Belt drives run on both flat sides of a spraying robot's forearm, and each needs a cover that keeps wet, abrasive glaze out to IP54. Two per robot make 600 a year, all alike. The flat side has round ends of 61 mm radius whose centres are 350 mm apart; take the front one as datum. M4 threads stand at x 20, 125, 230 and 335 mm, 54 mm to each side of the centreline. A soft gasket 1 mm thick lies round the edge. Pulleys up to 52 mm across stand on the centreline at x 0 and at x 225 or 325, and reach up to 39 mm above the flat side with their screws. On one of the two sides the wrist motors' plugs and the loops of their leads stand as well, between x 320 and 373 mm and up to 34 mm from the centreline; the loops reach 40 mm above the flat side. The covers get knocked against ware, and are taken off to tension the belts. No permanent moulds or press tools are available.

A deep, closed shell at 600 a year without hard tooling points to a sand casting. A356 fills thin walls and survives knocks. The cover is cast rim down, and only its rim and the screws' seats need facing.

The outline is 470 × 120 mm and follows the forearm. The height is 46 mm with a 4 mm top; with the gasket that leaves 43 mm inside, 4 mm over the pulley screws and 3 mm over the leads. The sides slope in by about 20°, which draws easily from the sand and lets glaze run off. The side walls go from about 5 mm near the rim to just under 4 mm at the top.

Each of the eight screws has its own pillar, with the head in a recess 10 mm above the rim that is open to the outside. The heads therefore lie outside the sealed room, and short M4 screws do.

CAD program (build123d, mm):

```python
"""Side cover."""

import math
from dataclasses import dataclass
from build123d import *

FORK_L = 350
COVER_R, COVER_TOP_R, COVER_H, COVER_WALL, COVER_LIP, COVER_SEAT = 60, 44, 46, 4, 7, 10
COVER_SPOTS = [(x, z) for x in (20, 125, 230, 335) for z in (-54, 54)]
PITCH = {3: 0.5, 4: 0.7, 5: 0.8, 6: 1, 8: 1.25, 10: 1.5, 12: 1.75, 16: 2}
CLEAR = {3: 3.4, 4: 4.5, 5: 5.5, 6: 6.6, 8: 9, 10: 11, 12: 13.5, 16: 18}
LEAD_IN = 0.5


def facing(way, at):
    """The plane through a point that looks along an axis of the piece."""
    x_dir, z_dir = {"+Z": ((1, 0, 0), (0, 0, 1)), "-Z": ((1, 0, 0), (0, 0, -1)), "+Y": ((1, 0, 0), (0, 1, 0)),
                    "-Y": ((1, 0, 0), (0, -1, 0)), "+X": ((0, 1, 0), (1, 0, 0)), "-X": ((0, 1, 0), (-1, 0, 0))}[way]
    return Plane(origin=at, x_dir=x_dir, z_dir=z_dir)


def level(z):
    return facing("+Z", (0, 0, z))


def outline(corners):
    """A polygon; a third number rounds that corner."""
    clockwise = sum(a[0] * b[1] - a[1] * b[0] for a, b in zip(corners, [*corners[1:], corners[0]])) < 0
    with BuildSketch() as sketch:
        Polygon(*[c[:2] for c in corners[::-1 if clockwise else 1]], align=None)
        for c in corners:
            if len(c) > 2:
                fillet(sketch.vertices().sort_by_distance((c[0], c[1], 0))[0], c[2])
    return sketch.sketch


def rounded(w, h, r, at=(0, 0)):
    return outline([(at[0] + i * w / 2, at[1] + j * h / 2, r)[:3 if r else 2] for i, j in ((-1, -1), (1, -1), (1, 1), (-1, 1))])


def stadium(length, r):
    with BuildSketch() as sketch:
        with Locations((length / 2, 0)):
            SlotCenterToCenter(length, 2 * r)
    return sketch.sketch


def pad(sketch, plane, height, draft=0, edge=0, mode=Mode.ADD):
    """Extrudes a sketch from a plane, with draft and a rounded far edge; a negative height goes the other way."""
    solid = Solid.extrude_taper(sketch.face(), (0, 0, abs(height)), draft) if draft else Solid.extrude(sketch.face(), (0, 0, abs(height)))
    if edge:
        solid = solid.fillet(edge, solid.faces().sort_by(Axis.Z)[-1].edges())
    solid = (solid.mirror(Plane.XY) if height < 0 else solid).moved(plane.location)
    return solid if mode == Mode.PRIVATE else add(solid, mode=mode)


def turned(profile, plane=Plane.XY, mode=Mode.ADD):
    """Revolves a profile of (radius, height) corners about the plane's normal."""
    solid = Solid.revolve(outline(profile).face().moved(Plane.XZ.location), 360, Axis.Z).moved(plane.location)
    return solid if mode == Mode.PRIVATE else add(solid, mode=mode)


@dataclass
class Holes:
    """Holes that go into a face. kind: clear (through), drill, ream, tap, tap through, seat (flat floor), bore (a seat that fits, with a lead-in)."""
    on: Plane
    spots: list
    d: float
    depth: float
    kind: str = "clear"
    above: float = 0  # metal over the face that is cleared as well
    pitch: float = 0
    inner: float = 0  # a seat that is a ring keeps this diameter standing

    def __post_init__(self):
        if self.kind.startswith("tap") and not self.pitch:
            self.pitch = PITCH[self.d]

    @property
    def drill(self):
        return {"tap": round((self.d - self.pitch) * 20) / 20, "ream": self.d - 0.25}.get(self.kind.split()[0], self.d)

    @property
    def drilled(self):
        return self.depth + {"tap": 3 * self.pitch, "ream": 2}.get(self.kind, 0)

    def cut(self, stock=0):
        r, core, low = self.d / 2 - stock, self.drill / 2, stock - self.depth
        profile = [(r, self.above + stock), (r, low)]
        if self.kind == "bore" and not stock:
            profile = [(r + LEAD_IN, 0), (r, -LEAD_IN), (r, low)]
        if self.kind in ("tap", "ream"):
            profile += [(core, low), (core, -self.drilled)]
        tip = -self.drilled - 0.6 * core if self.kind in ("tap", "ream", "drill") else low
        tool = turned([(self.inner / 2, profile[0][1]), *profile, (self.inner / 2, tip)], mode=Mode.PRIVATE)
        add([tool.moved(place) for place in self.places()], mode=Mode.SUBTRACT)

    def places(self, lift=0):
        return [self.on.location * Pos(x, y, lift) for x, y in self.spots]

    def threads(self):
        return [{"male": False, "d": self.d, "pitch": self.pitch, "from": tuple(a.position), "to": tuple(b.position)} for a, b in zip(self.places(), self.places(-self.depth))]


def cut(patterns, stock=0):
    for pattern in patterns.values():
        pattern.cut(stock)


COVER_HOLES = {"screws": Holes(facing("-Z", (0, 0, 0)), COVER_SPOTS, CLEAR[4], COVER_SEAT), "head seats": Holes(level(COVER_SEAT), COVER_SPOTS, 8, 0, "seat", above=25)}
COVER_SLOPE = math.degrees(math.atan((COVER_R - 2 - COVER_TOP_R) / (COVER_H - COVER_LIP)))


def cover_body():
    with BuildPart() as cover:
        pad(stadium(FORK_L, COVER_R), level(0), COVER_LIP, 2, 1.5)
        pad(stadium(FORK_L, COVER_R - 2), level(COVER_LIP), COVER_H - COVER_LIP, COVER_SLOPE, 6)
    return cover.part


def cover_room():
    with BuildPart() as room:
        pad(stadium(FORK_L, COVER_R - 5), level(0), COVER_H - COVER_WALL, COVER_SLOPE - 2, 4)
        for x, y in COVER_SPOTS:
            pad(rounded(14, 24, 6.5, (x, y + math.copysign(5, y))), level(0), COVER_H, -2, mode=Mode.SUBTRACT)
    return room.part


with BuildPart() as cover:
    add(cover_body())
    add(cover_room(), mode=Mode.SUBTRACT)
    cut(COVER_HOLES)

result = cover.part
```
